Each corner of the robot has a status light that must be seen from the end and from the side. Design the window in front of it.

It fills a slot in a 3 mm cover whose corner has an outside radius of 55 mm. From the centre of that radius, the slot runs 43 mm along each straight face. It is 16 mm high and its ends are semicircles. Behind the cover lies an LED strip 20 mm high and longer than the slot, to which the window can be fixed.

The outside must be flush for wiping, and single LEDs shouldn't show as dots. It carries no load beyond a hand with a cloth. 800 a year.

Opal acrylic spreads the light of the single LEDs into a band. I laser-cut a flat strip with round ends and bend it hot over a form. That suits a plain 90° bend and needs no injection mould.

The lens is 3 mm thick, the same as the cover, and its outer radius is 55 mm. It therefore rests on the LED strip behind and finishes flush in front. It is 15.5 mm high in the 16 mm slot, which leaves 0.25 mm all round. Clear glue fixes it to the strip and fills that gap, so no groove collects dirt.

The LED strip is higher than the slot and backs the whole edge, so the lens needs no flange of its own. Acrylic can craze under alcohol, above all after bending, so the wiping fluid has to be tested on bent samples.

CAD program (build123d, mm):

```python
"""Light lens."""

from functools import cache
from build123d import *

WIDTH, LENGTH, CORNER_R = 560, 820, 55
HALF_W, HALF_L = WIDTH / 2, LENGTH / 2
CORNER_X, CORNER_Y = HALF_W - CORNER_R, HALF_L - CORNER_R
SKIN = 3
LIGHT_H = 16
LIGHT_LEG = 35
LENS_GAP = 0.25
X, Y, Z = Vector(1, 0, 0), Vector(0, 1, 0), Vector(0, 0, 1)
UNDER = (Align.CENTER, Align.CENTER, Align.MAX)
FROM_CORNER = (Align.MIN, Align.MIN)


def at(origin, normal=Z, along=None):
    """A place whose z is the normal: here the middle of a round end, on its outer face."""
    normal = Vector(normal)
    return Plane(origin, along or (Y if abs(normal.X) > 0.9 else X), normal).location


def outline(inset=0):
    """The body's plan, drawn in by so much all round."""
    with BuildSketch() as plan:
        RectangleRounded(WIDTH - 2 * inset, LENGTH - 2 * inset, CORNER_R - inset)
    return plan.sketch


def band(inset, thickness, x=(-WIDTH, WIDTH), y=(-LENGTH, LENGTH)):
    """The stretch between x and y of a wall that follows the body's plan."""
    with BuildSketch() as plan:
        add(outline(inset))
        add(outline(inset + thickness), mode=Mode.SUBTRACT)
        with Locations((x[0], y[0])):
            Rectangle(x[1] - x[0], y[1] - y[0], align=FROM_CORNER, mode=Mode.INTERSECT)
    return plan.sketch


def light_bar(height, inset, thickness):
    """A round-ended bar that wraps a corner, about the centre of that corner's radius."""
    outer = CORNER_R - inset
    with BuildPart() as bar:
        extrude(Pos(-CORNER_X, CORNER_Y) * band(inset, thickness, (CORNER_X - LIGHT_LEG, WIDTH), (-LENGTH, LIGHT_LEG - CORNER_Y)), height / 2, both=True)
        with Locations(at((-LIGHT_LEG, -outer, 0), -Y), at((outer, LIGHT_LEG, 0), X)):
            Cylinder(height / 2, thickness, align=UNDER)
    return bar.part


@cache
def make_light_lens():
    return light_bar(LIGHT_H - 2 * LENS_GAP, 0, SKIN)


result = make_light_lens()
```
